Supply and motor leads of a conveyor drum motor meet in this box on its fixed hollow shaft. Distances run back from the cover's joint, and sideways from the shaft's axis.

- Shaft: 24.9 mm across, ending 22 mm back, with a 3 mm gasket on its end to be squeezed by 0.6 mm. A 5 mm conical dimple in its top lies 31 mm back. Six leads come out of its bore.
- The bracket begins 43.5 mm back.
- Cover: four M5 screws, two 60 mm below the axis and 32.5 mm to each side, two 12.5 mm above and 14 mm to each side.
- Terminal block: 56 x 18 x 16 mm, two M3 screws 12 mm apart.
- Two earth connections, M4.
- Conduit: 1/2-14 NPT, from below.
- Nothing beyond 105 mm from the axis.
- Hosed down; IP66.
- 600 a year.

The box hangs on the shaft alone, so one M6 screw has to hold it, stop it turning and seal it. Its thread lies 31 mm behind the joint, where a cone point enters the shaft's dimple and draws the box in. The 25 mm bore ends 19.6 mm back. That leaves 2.4 mm for the 3 mm gasket, the wanted squeeze. Leads pass through a 12 mm hole in the bore's floor.

Cast iron, sand cast, gives a stiff joint face and threads in the same piece. The side walls are 5.5 mm thick with 2° of draft. The lower one is 10 mm, so the conduit finds 10 / 1.814 = 5.5 threads.

Raised pads carry the terminal block and both earth screws 16 mm behind the joint, so the top of the block is level with it and easy to wire. The box is 79 mm wide round the terminals and narrows to 40 mm above the shaft. Its farthest corner lies about 76 mm from the axis.

The part in build123d (millimetres):

```python
"""Junction box, drawn upside down: the shaft's axis is Z, the cover's joint is Z = 0 with the box behind it, and +Y points down.

BOX_TOP is therefore the lower wall, with the conduit, and BOX_BOTTOM the upper one, with the M6 screw.
"""

from build123d import *

FACE_WIDTH = 292
MAIN_BORE = 25
RACE_L = 15
SQUARE_L = 26
BOX_SEAT_L = 21
DRAFT = 2
BOX_W, BOX_TOP, BOX_SHOULDER, BOX_R = 79, 67, 21, 6
BOX_BOTTOM, BOX_NECK = -20, 40
BOX_DEPTH, BOX_HUB_D, BOX_HUB_H, SLOPE_RUN, SLOPE_RISE = 39.5, 35, 3, 8.5, 17
BOX_SLOPE = Plane((0, BOX_TOP - SLOPE_RISE, -BOX_DEPTH), z_dir=(0, -SLOPE_RUN, SLOPE_RISE))
WALL, PORT_WALL, LUG_R, PAD_Z, PAD_D, LEAD_EXIT = 6, 10, 6.5, -16, 12, 12
COVER_SCREWS, COVER_TAP_DEPTH = [(-32.5, 60), (32.5, 60), (14, -12.5), (-14, -12.5)], 10
PORT_X = -18.5
PORT_Z = -16
PORT_L = PORT_WALL + 3
PIPE_D = 21.34
PIPE_TAPER = 1 / 16
PORT_D = PIPE_D - PIPE_TAPER * PORT_L  # the taper thread is drawn parallel, at its small end
LOCK_Z = -31
SHAFT_GASKET_T = 3
SHAFT_GASKET_SQUEEZE = 0.6
TERMINAL_AT = (0, 35)
TERMINAL_PITCH = 12
PAD_TAP_DEPTH = 11
TERMINAL_SCREWS = [(side * TERMINAL_PITCH / 2, TERMINAL_AT[1]) for side in (-1, 1)]
EARTH_SCREWS = [(side * 15, 14) for side in (1, -1)]  # for the motor's bond and for the supply's earth
PAD_ENDS = [EARTH_SCREWS[0], (1.5 * TERMINAL_PITCH, TERMINAL_AT[1])]
X_FLANGE = FACE_WIDTH / 2
X_SQUARE = X_FLANGE + RACE_L
X_SHAFT_END = X_SQUARE + SQUARE_L + BOX_SEAT_L
X_BOX = 230
BOX_SEAT_FLOOR = X_SHAFT_END + SHAFT_GASKET_T - SHAFT_GASKET_SQUEEZE - X_BOX
UP = (Align.CENTER, Align.CENTER, Align.MIN)
DOWN = (Align.CENTER, Align.CENTER, Align.MAX)


def box_outline():
    side = [(BOX_NECK / 2, BOX_BOTTOM), (BOX_W / 2, BOX_SHOULDER), (BOX_W / 2, BOX_TOP)]
    with BuildSketch() as outline:
        Polygon(*side, *[(-x, y) for x, y in side[::-1]], align=None)
        fillet(outline.vertices().group_by(Axis.Y)[-1], BOX_R)
        fillet(outline.vertices().sort_by(Axis.Y)[:4], 2 * BOX_R)
    return outline.sketch


def box_opening():
    """The room inside box and cover, between the screw lugs."""
    with BuildSketch() as opening:
        add(box_outline())
        offset(amount=0.5 - WALL)
        split(bisect_by=Plane.XZ.offset(PORT_WALL - BOX_TOP))
        with Locations(COVER_SCREWS):
            Circle(LUG_R, mode=Mode.SUBTRACT)
        fillet([v for v in opening.vertices() if any(v.distance_to(p) < LUG_R + 0.01 for p in COVER_SCREWS)], 4)
    return opening.sketch


def box_body():
    with BuildPart() as body:
        extrude(box_outline(), -BOX_DEPTH, taper=DRAFT)
        split(bisect_by=BOX_SLOPE)
        fillet(body.faces().filter_by(lambda face: face.normal_at().Z < -0.5).edges(), 3)
        with Locations((0, 0, -BOX_DEPTH - BOX_HUB_H)):
            Cone(BOX_HUB_D / 2 - 2, BOX_HUB_D / 2, BOX_HUB_H + 0.5, align=UP)
    return body.part


def box_pads():
    with BuildSketch() as pads:
        for x, y in PAD_ENDS:
            SlotCenterPoint((0, y), (x, y), PAD_D)
    return pads.sketch


def box_room():
    with BuildPart() as room:
        extrude(box_opening(), WALL - BOX_DEPTH, taper=DRAFT)
        fillet(room.faces().sort_by(Axis.Z)[0].edges(), 2.5)
        split(bisect_by=BOX_SLOPE.offset(WALL))
        with BuildSketch(Plane.XY.offset(PAD_Z)):  # shaft boss, terminal pad and earth pad
            Circle(BOX_HUB_D / 2)
            add(box_pads())
        extrude(amount=-BOX_DEPTH - PAD_Z, taper=-DRAFT, mode=Mode.SUBTRACT)
        fillet(room.faces().sort_by(Axis.Z)[0].inner_wires().edges(), 2)
    return room.part


with BuildPart() as box:
    add(box_body())
    add(box_room(), mode=Mode.SUBTRACT)
    with Locations((0, 0, BOX_SEAT_FLOOR)):
        Cylinder(MAIN_BORE / 2, BOX_DEPTH, align=DOWN, mode=Mode.SUBTRACT)
        Hole(LEAD_EXIT / 2)
    with Locations(COVER_SCREWS):
        Hole(5 / 2, COVER_TAP_DEPTH)  # M5
    with Locations((0, 0, PAD_Z)):
        with Locations(TERMINAL_SCREWS):
            Hole(3 / 2, PAD_TAP_DEPTH)  # M3
        with Locations(EARTH_SCREWS):
            Hole(4 / 2, PAD_TAP_DEPTH)  # M4
    with Locations(Location((PORT_X, BOX_TOP, PORT_Z), (-90, 0, 0))):
        Hole(PORT_D / 2, PORT_L)
    with Locations(Location((0, BOX_BOTTOM, LOCK_Z), (90, 0, 0))):
        Hole(6 / 2, -BOX_BOTTOM)  # M6

result = box.part
```
